- The hub joins a reducer's output shaft to a rubber ring, which grips the inside of a conveyor roller's tube and turns it.
- Zero is the outer face of the shaft's last bearing; sizes run outward from there.
- Shaft: a hexagon 12.94 mm across flats, from 0 to 24.3 mm, where a clip stops the hub.
- Bearing: the hub may touch only the turning inner ring, 20.4 mm across.
- Standing casing: reaches out to 2.7 mm, with an opening 28 mm across round the shaft.
- Rubber ring: 41 mm inside and 48.8 mm outside, from 5 to 23 mm, bonded on in a hot mould. The tube squeezes it to 47.5 mm.
- When the tube is pushed over the rubber, a press supports the hub's outer end.
- Torque: 3.5 Nm at starting, both ways.
- The tube's static charge must pass through to the shaft.
- One fitter holds the whole roller in place, so weight counts.
- Yearly need: 50,000.

Sintered steel withstands the rubber's hot mould and conducts the charge. Pressing also forms the hexagonal bore directly, which saves broaching 50,000 hubs a year.

The shape has three levels with straight walls, as the press needs: a 4 mm web, a 20 mm long rim and a 24 mm long boss. The boss is 20 mm across, so it bears on the inner ring alone. It stands 4 mm beyond the rim, which keeps the rim 1.3 mm clear of the standing casing.

The rim is 41 mm outside and 2.5 mm thick, and backs the rubber over its whole length. The pocket between rim and boss saves π × (18² - 10²) × 16 = 11,300 mm³, about 80 g. Strength allows it: where web meets boss, the shear is 3500 / (2π × 10² × 4) = 1.4 MPa.

The web closes the pocket's outer end and gives the press a flat face. The bore is 13 mm across flats, 0.06 mm over the shaft, so the hub slides on by hand.

The model, in FreeCAD:

```python
"""Coupling hub. Here z = 0 is the web's outer face, 24 mm out from the bearing, and z runs inward, toward the bearing."""

import math

import FreeCAD as App
import Part
from FreeCAD import Vector

HUB_D, HUB_L, HUB_RIM, HUB_WALL, HUB_WEB, HUB_BOSS, HUB_AF = 41, 24, 20, 2.5, 4, 20, 13

hub = Part.makeCylinder(HUB_D / 2, HUB_RIM)
hub = hub.cut(Part.makeCylinder(HUB_D / 2 - HUB_WALL, HUB_RIM - HUB_WEB, Vector(0, 0, HUB_WEB)))
hub = hub.fuse(Part.makeCylinder(HUB_BOSS / 2, HUB_L)).removeSplitter()

corner_r = HUB_AF / 2 / math.cos(math.radians(30))
corners = [Vector(corner_r * math.cos(math.radians(60 * i)), corner_r * math.sin(math.radians(60 * i)), 0)
           for i in range(6)]
hexagon = Part.Face(Part.makePolygon(corners + [corners[0]]))
hub = hub.cut(hexagon.extrude(Vector(0, 0, HUB_L)))

result = hub
Part.show(result)
```
